Please design the brace between a loader attachment's mount plate and the side of its beam, on the hook side of the mount. One goes on each side of the beam.

Datum is the corner where the mount plate's front face meets the beam's side. The mount's face, side plate included, runs 510 mm outward from there; the beam runs forward. The brace lies square to both.

Carrying a log over a bump puts about 24 kN on the hook, spread evenly over the mount's width, so 12 kN falls on each brace along its 510 mm, pulling square to the mount plate. A lashing hook up to 40 mm across must also find a hole near the beam. It lives outdoors under paint. Yearly need: 1,200, two per machine.

The load is spread along the mount, so the bending moment grows toward the beam: 12 kN × 255 mm = 3.1 kNm at the root. The plate follows it, from 20 mm deep at the outer end to 105 mm at the beam.

In 15 mm S355 the root's section modulus is 27,600 mm³, which gives 111 MPa without any help from the mount plate. The lashing hole is 48 mm, centred 55 mm from the mount plate and 42 mm from the beam. It sits near the middle of the depth, where bending stress is low, and leaves 18 mm to the sloping edge. The net section there sees about 140 MPa.

It is one laser-cut outline with straight edges for the welds and a 5 mm radius at the tip.

The model, in OpenSCAD:

```openscad
// Lower gusset.

$fn = 96;

BEAM = 140;
POCKET_W = 1140;
SIDE_T = 10;
GUSSET_T = 15;
GUSSET_TIP = 20;
LOWER_GUSSET_ROOT = 105;
TIE_HOLE_D = 48;
TIE_HOLE_AT = [55, 42];
MOUNT_W = POCKET_W + 2 * SIDE_T;

TIP_R = 5;
eps = 0.01;

module gusset(root, span) {
    slant = atan2(root - GUSSET_TIP, span);  // direction of the sloping edge's normal
    turn = 90 - slant;
    centre = [GUSSET_TIP - TIP_R * tan(turn / 2), span - TIP_R];
    steps = ceil($fn / 4);

    linear_extrude(GUSSET_T)
        polygon(concat(
            [[0, 0], [root, 0]],
            [for (i = [0 : steps])
                let (a = slant + turn * i / steps)
                centre + TIP_R * [cos(a), sin(a)]],
            [[0, span]]
        ));
}

module plate() {
    difference() {
        gusset(LOWER_GUSSET_ROOT, (MOUNT_W - BEAM) / 2);
        translate([TIE_HOLE_AT[0], TIE_HOLE_AT[1], -eps])
            cylinder(d = TIE_HOLE_D, h = GUSSET_T + 2 * eps);
    }
}

plate();
```
